The bottom cover of our postable micro servo closes round the motor and the electronics. Sizes in mm; x along the case, z up from the servo's foot, origin mid-plan.

It meets a 14×6.2 body at z 8.5, where a 0.8×0.8 peg points down at (−6.2,−2.25). The 4.0 motor at (4.45,0.55) ends at z 1.0, with a 2.0 brush holder down to z 0.6. Two 0.35 wires run from there to a board at x 1.6.

The board is 0.6 thick, underside z 6, x −6.35 to 2.3, 4.9 wide; its solder joints must not be loaded. Three 0.7 wires leave side by side at −x, centred on z 5.65, under a tongue from above.

A 0.8 screw from above ends at z 6.3 at (−6.2,2.25) and must hold here. Another enters from below at (6.2,−2.25), its 1.8 head seated at z 4.7. The motor must stay put in a 1 m drop. Quantity: 300,000 a year.

Only the motor needs the full depth. The box therefore stops at z 4.4 and a 5.3 mm sleeve carries on to z 0, which saves wall under the board. PA6 is moulded here with 0.45 mm box walls.

The sleeve's bore is 4.04 mm at its foot. Its floor, 0.15 mm below the brush holder, catches the motor in a drop. A lobe on the board side gives the two motor wires a way up.

The lower screw is the awkward neighbour. Its head comes within 2.4 mm of the motor's axis, inside the sleeve's 2.65 mm radius, so a window is cut in the sleeve beside it. The window and the lead's notch are shut-offs between the mould halves, and no slide is needed.

The ledges under the board stop at z 5.9. That 0.1 mm gap keeps the case screws from loading the solder joints. The upper screw forms its thread in a 0.64 mm pilot over about 2 mm.

The model, in build123d:

```python
"""Lower case."""

import math
from build123d import *

LENGTH, WIDTH, CORNER_R = 14, 6.2, 0.35
WALL = 0.45
DRAFT = 0.5
SEAM_BREAK = 0.05
LEAD_IN = 0.1
Z_LOWER = 4.4
Z_MIDDLE = 8.5
Z_TOP = 20.8
BOTTOM_R = 0.25
SLEEVE_D, SLEEVE_INSET, SLEEVE_FLOOR, SLEEVE_EDGE_R = 5.3, 2.55, 0.45, 0.12  # inset: its axis from the two faces that run on down it as flats
SLEEVE_BACK_R = 2.05  # the sleeve turns in more tightly toward its lobe
LOBE_REACH, LOBE_WIDTH, LOBE_R, LOBE_WALL = 3.4, 3.3, 0.3, 0.5
SLOT_WIDTH, SLOT_FLARE, SLOT_BACK, SLOT_BACK_LOW = 1.0, 30, 1.95, 1.75  # window in the sleeve, which clears the lower screw
POST_X, POST_Y = 6.2, 2.25
POST_R, ROOM_R, FLOOR_R = 0.85, 0.25, 0.15
TOP_SCREW_AT, BOTTOM_SCREW_AT = (-POST_X, POST_Y), (POST_X, -POST_Y)
PEGS_AT = [(-POST_X, -POST_Y), (POST_X, POST_Y)]
PEG_D = 0.8
PEG_H = 0.8
PEG_PLAY = 0.02
SCREW_SEAT_D, SCREW_SEAT_DEPTH = 2.1, 0.3
SCREW_L = 14.5
SCREW_HOLE_D = 0.9
SCREW_PILOT_D = 0.64
TIP_ROOM = 0.55
MOTOR_AT, MOTOR_D = (LENGTH / 2 - SLEEVE_INSET, WIDTH / 2 - SLEEVE_INSET), 4
MOTOR_PLAY = 0.04
Z_BOARD = 6
BOARD_GAP = 0.1
LEDGES_X = (-4.2, 0.6)
LEDGE_W = 0.5
LEDGE_REACH = 0.45
WIRE_D = 0.7
Z_LEAD = Z_BOARD - WIRE_D / 2
NOTCH_W = 2.2
NOTCH_DRAFT = 3
UP = (Align.CENTER, Align.CENTER, Align.MIN)
DOWN = (Align.CENTER, Align.CENTER, Align.MAX)


def level(z):
    return Plane.XY.offset(z)


def polar(radius, degrees):
    return radius * math.cos(math.radians(degrees)), radius * math.sin(math.radians(degrees))


def bearing(start, end):
    return math.degrees(math.atan2(end[1] - start[1], end[0] - start[0]))


def lean(height):
    """What the draft takes off a wall over this height."""
    return height * math.tan(math.radians(DRAFT))


def drafted(plan, z_from, z_to, angle=DRAFT, blend=0):
    """The plan, extruded from one level to another, narrowing on the way, with its far edges rounded by blend."""
    with BuildPart() as block:
        extrude(level(z_from) * plan.sketch, z_to - z_from, dir=(0, 0, 1))
        walls = [face for face in block.faces() if abs(face.normal_at().Z) < 0.5]
        draft(walls, Plane((0, 0, z_from), z_dir=(0, 0, z_to - z_from)), angle)
        if blend:
            fillet(block.edges().group_by(Axis.Z)[-1 if z_to > z_from else 0], blend)
    return block.part


def sector(radius, angle):
    """A sector about +X."""
    with BuildSketch() as outline:
        with BuildLine():
            ThreePointArc(polar(radius, -angle / 2), (radius, 0), polar(radius, angle / 2))
            Polyline(polar(radius, angle / 2), (0, 0), polar(radius, -angle / 2))
        make_face()
    return outline.sketch


def lead_notch(z_from, play=0):
    """Outline, across the case, of the notch for the lead from this level up to the seam."""
    with BuildSketch() as outline:
        half = [(NOTCH_W - play) / 2 + (z - Z_LEAD + WIRE_D / 2) * math.tan(math.radians(NOTCH_DRAFT)) for z in (z_from, Z_MIDDLE)]
        Polygon((-half[0], z_from), (half[0], z_from), (half[1], Z_MIDDLE), (-half[1], Z_MIDDLE), align=None)
    return outline.sketch


def sleeve_slot():
    """Cutter for the sleeve's window: flared outward, its back leaning so that the mould's halves shut on a slope."""
    reach = SLEEVE_D / 2
    with BuildPart() as cutter:
        for z, back in ((0, SLOT_BACK_LOW), (Z_LOWER + SCREW_SEAT_DEPTH, SLOT_BACK)):
            flare = math.tan(math.radians(SLOT_FLARE))
            half = SLOT_WIDTH / 2 + lean(2 * (Z_LOWER + SCREW_SEAT_DEPTH - z))
            inner, outer = half + flare * (back - SLOT_BACK), half + flare * (reach - SLOT_BACK)
            with BuildSketch(Plane((*MOTOR_AT, z), x_dir=polar(1, bearing(MOTOR_AT, BOTTOM_SCREW_AT)), z_dir=(0, 0, 1))):
                Polygon((back, -inner), (reach, -outer), (reach, outer), (back, inner), align=None)
        loft(ruled=True)
    return cutter.part


z_floor = Z_LOWER + WALL
with BuildPart() as case:  # nylon, which fills these thin walls where ABS does not
    with BuildSketch(mode=Mode.PRIVATE) as outline:
        RectangleRounded(LENGTH, WIDTH, CORNER_R + lean(Z_MIDDLE - Z_LOWER))
    add(drafted(outline, Z_MIDDLE, Z_LOWER, blend=BOTTOM_R))
    chamfer(case.edges().group_by(Axis.Z)[-1], SEAM_BREAK)
    # motor sleeve, with the lobe for the motor's wires; the end face and the far side run on down it as flats
    z_root = Z_LOWER + BOTTOM_R
    with BuildSketch(mode=Mode.PRIVATE) as plan:
        with Locations(MOTOR_AT):
            add(sector(SLEEVE_D / 2, 180))
            SlotOverall(SLEEVE_D, 2 * SLEEVE_BACK_R, rotation=90)
            RectangleRounded(LOBE_REACH, LOBE_WIDTH, LOBE_R, align=(Align.MAX, Align.CENTER))
        fillet(plan.vertices().group_by(Axis.X)[2], SLEEVE_EDGE_R)
    with BuildPart():
        add(drafted(plan, z_root, 0, blend=SLEEVE_EDGE_R))
        add(drafted(outline, Z_MIDDLE, 0), mode=Mode.INTERSECT)
    # board room, and the bore for the motor
    with BuildSketch(mode=Mode.PRIVATE) as room:
        with Locations((WALL - LENGTH / 2, 0)):
            Rectangle(LENGTH / 2 + MOTOR_AT[0] - 3 * WALL, WIDTH - 2 * WALL, align=(Align.MIN, Align.CENTER))
            Rectangle(LENGTH / 2 + MOTOR_AT[0] - WALL, WIDTH / 2 - WALL, align=(Align.MIN, Align.MAX))
        with Locations(TOP_SCREW_AT, PEGS_AT[0]):
            Circle(POST_R, mode=Mode.SUBTRACT)
        fillet(room.vertices(), ROOM_R)
    add(drafted(room, Z_MIDDLE, z_floor, blend=FLOOR_R), mode=Mode.SUBTRACT)
    bore_r = (MOTOR_D + MOTOR_PLAY) / 2
    with Locations((*MOTOR_AT, SLEEVE_FLOOR)):
        Cone(bore_r, bore_r + lean(Z_MIDDLE - SLEEVE_FLOOR), Z_MIDDLE - SLEEVE_FLOOR, align=UP, mode=Mode.SUBTRACT)
    with BuildSketch(mode=Mode.PRIVATE) as plan:
        with Locations(MOTOR_AT):
            RectangleRounded(LOBE_REACH - LOBE_WALL, LOBE_WIDTH - 2 * LOBE_WALL, ROOM_R, align=(Align.MAX, Align.CENTER))
    add(drafted(plan, z_floor, SLEEVE_FLOOR, blend=FLOOR_R), mode=Mode.SUBTRACT)
    # ledges that back the board; they stand just clear of it, so that the case screws do not load its joints
    with Locations(*[(x, side * (WIDTH / 2 - WALL - LEDGE_REACH / 4), z_floor) for x in LEDGES_X for side in (-1, 1)]):
        Box(LEDGE_W, 1.5 * LEDGE_REACH, Z_BOARD - BOARD_GAP - z_floor, align=UP)
    # notch for the lead
    extrude(Plane.YZ.offset(-LENGTH / 2) * lead_notch(Z_LEAD - WIRE_D / 2), 2 * WALL, both=True, mode=Mode.SUBTRACT)
    # seat of the lower screw, and the window beside it
    with Locations((*BOTTOM_SCREW_AT, Z_LOWER + SCREW_SEAT_DEPTH)):
        Cylinder(SCREW_SEAT_D / 2, SCREW_SEAT_DEPTH, align=DOWN, mode=Mode.SUBTRACT)
        Hole(SCREW_HOLE_D / 2)
    add(sleeve_slot(), mode=Mode.SUBTRACT)
    # pilot of the upper screw, and the peg hole
    with Locations((*TOP_SCREW_AT, Z_MIDDLE)):
        CounterSinkHole(SCREW_PILOT_D / 2, SCREW_HOLE_D / 2, Z_MIDDLE - (Z_TOP - SCREW_L) + TIP_ROOM, 90)
    with Locations((*PEGS_AT[0], Z_MIDDLE)):
        Hole((PEG_D + PEG_PLAY) / 2, PEG_H + 2 * LEAD_IN)

result = case.part
```
